Everything on a robot's pan gripper hangs on this part. Origin: the tool's axis at the part's rear face; x left, y up.

Rear side:
- Round spacer: 63 mm across, with a 31.46 mm spigot 5 mm long, four M6 screws on a 50 mm circle at 45°, and a 6 mm pin at y = 25.
- Two air cylinders, 54 mm wide, from x = ±34 to ±137. M4 threads at x = ±49 and ±122, y = ±22.
- Valve: M4 threads at x = 56 and 84, y = −43.5.

Front side:
- Two rail carriages, 45.4 × 27 mm, centred at x = ±115. M3 threads, 3.5 mm deep, on a 20 mm square.

The jaws' end plates move beyond x = ±139. A jaw that jams can put 35 N m into its carriage, which bends this part flatwise. It hangs at the arm's tip, so keep it light. Splashes; 500 a year.

All neighbours bolt to two parallel faces, so a flat plate does the job. I laser-cut it from 7.94 mm 6061-T6, drill it and anodise it; only the pilot bore and the pockets need milling. The pin's hole is reamed to 6.02 mm in the same setting as the bore, as a drill can't hold 0.02 mm of play.

The outline follows what it carries: a bar 274 × 54 mm in front of the cylinders, a 72 mm round in the middle for the spacer, and a tab below for the valve. The corners are rounded by 4 mm.

Outside the spacer, the weakest section that takes the whole moment is at the carriages' inner screws, where holes and pockets leave a section modulus of 448 mm³. A jammed jaw gives 35 N m / 448 mm³ = 78 MPa there, well under the alloy's yield of about 275.

The carriages' screws come from the rear, where the cylinders will lie. Their heads therefore sink into 6.5 mm pockets. That leaves a 5 mm seat, so an M3 × 8 reaches 3 mm into a 3.5 mm thread. The carriages must go on before the cylinders.

The model, in FreeCAD:

```python
"""Gripper beam."""

import FreeCAD as App
import Part
from FreeCAD import Vector

FLOAT = 0.02  # on diameter: the play of the spacer's pin in its reamed hole
CLEAR = {3: 3.4, 4: 4.5, 5: 5.5, 6: 6.6, 8: 9}
FACE_R = 25
FACE_SCREW = 6
RECESS_D = 31.5
TOOL_PIN = 6
CYLINDER_LENGTH, CYLINDER_W, CYLINDER_START = 103, 54, 34
CYLINDER_SCREWS = (15, 88)  # from its closed end
BEAM_T = 7.94
BEAM_LOBE = 72
GUIDE_SCREW, GUIDE_SCREWS, GUIDE_X = 3, 20, 115  # size 12 miniature guide, long carriage
GUIDE_SEAT, GUIDE_POCKET = 5, 6.5  # of the carriage's screws in the beam
VALVE_H, VALVE_X, VALVE_SCREWS = 27, 70, 28
GRIP_SCREW = 4
VALVE_Y = -CYLINDER_W / 2 - 3 - VALVE_H / 2
Z = Vector(0, 0, 1)


def circle_of(count, r):
    """Places on a bolt circle."""
    start = 180 / count
    return [App.Rotation(Z, start + 360 * n / count).multVec(Vector(r, 0, 0)) for n in range(count)]


def drill(shape, places, d, depth=BEAM_T + 1):
    """Holes from the underside, right through unless a depth is given."""
    return shape.cut([Part.makeCylinder(d / 2, depth + 1, place - Z) for place in places])


SIDES = (1, -1)  # left, right


def side_frame(side):
    """A cylinder's axis: x outward. The right side is the left one turned over about the tool's direction."""
    return App.Rotation(Z, 90 - 90 * side)


def cylinder_holes():
    return [Vector(CYLINDER_START + x, y * (CYLINDER_W / 2 - 5), 0) for x in CYLINDER_SCREWS for y in (-1, 1)]


def valve_holes():
    return [Vector(VALVE_X + side * VALVE_SCREWS / 2, VALVE_Y, 0) for side in SIDES]


def carriage_holes():
    return [Vector(GUIDE_X + x * GUIDE_SCREWS / 2, y * GUIDE_SCREWS / 2, 0) for x in SIDES for y in SIDES]


def guide_holes():
    return [side_frame(side).multVec(hole) for side in SIDES for hole in carriage_holes()]


def beam_holes():
    return [side_frame(side).multVec(hole) for side in SIDES[::-1] for hole in cylinder_holes()] + valve_holes()


def beam_blank():
    half_l = CYLINDER_START + CYLINDER_LENGTH
    bar = Part.makeBox(2 * half_l, CYLINDER_W, BEAM_T, Vector(-half_l, -CYLINDER_W / 2, 0))
    lobe = Part.makeCylinder(BEAM_LOBE / 2, BEAM_T)
    valve_w = VALVE_SCREWS + 20
    valve_seat = Part.makeBox(valve_w, VALVE_H, BEAM_T,
                              Vector(VALVE_X - valve_w / 2, VALVE_Y + 5 - VALVE_H / 2, 0))
    blank = bar.multiFuse([lobe, valve_seat]).removeSplitter().Solids[0]
    upright = [e for e in blank.Edges if len(e.Vertexes) == 2 and e.BoundBox.ZLength > BEAM_T / 2]
    return blank.makeFillet(4, upright)


beam = beam_blank()
beam = drill(beam, [Vector(0, 0, 0)], RECESS_D)
beam = drill(beam, [Vector(0, FACE_R, 0)], TOOL_PIN + FLOAT)
beam = drill(beam, circle_of(4, FACE_R), CLEAR[FACE_SCREW])
beam = drill(beam, beam_holes(), CLEAR[GRIP_SCREW])
beam = drill(beam, guide_holes(), CLEAR[GUIDE_SCREW])
beam = drill(beam, guide_holes(), GUIDE_POCKET, BEAM_T - GUIDE_SEAT)

result = beam
Part.show(result)
```
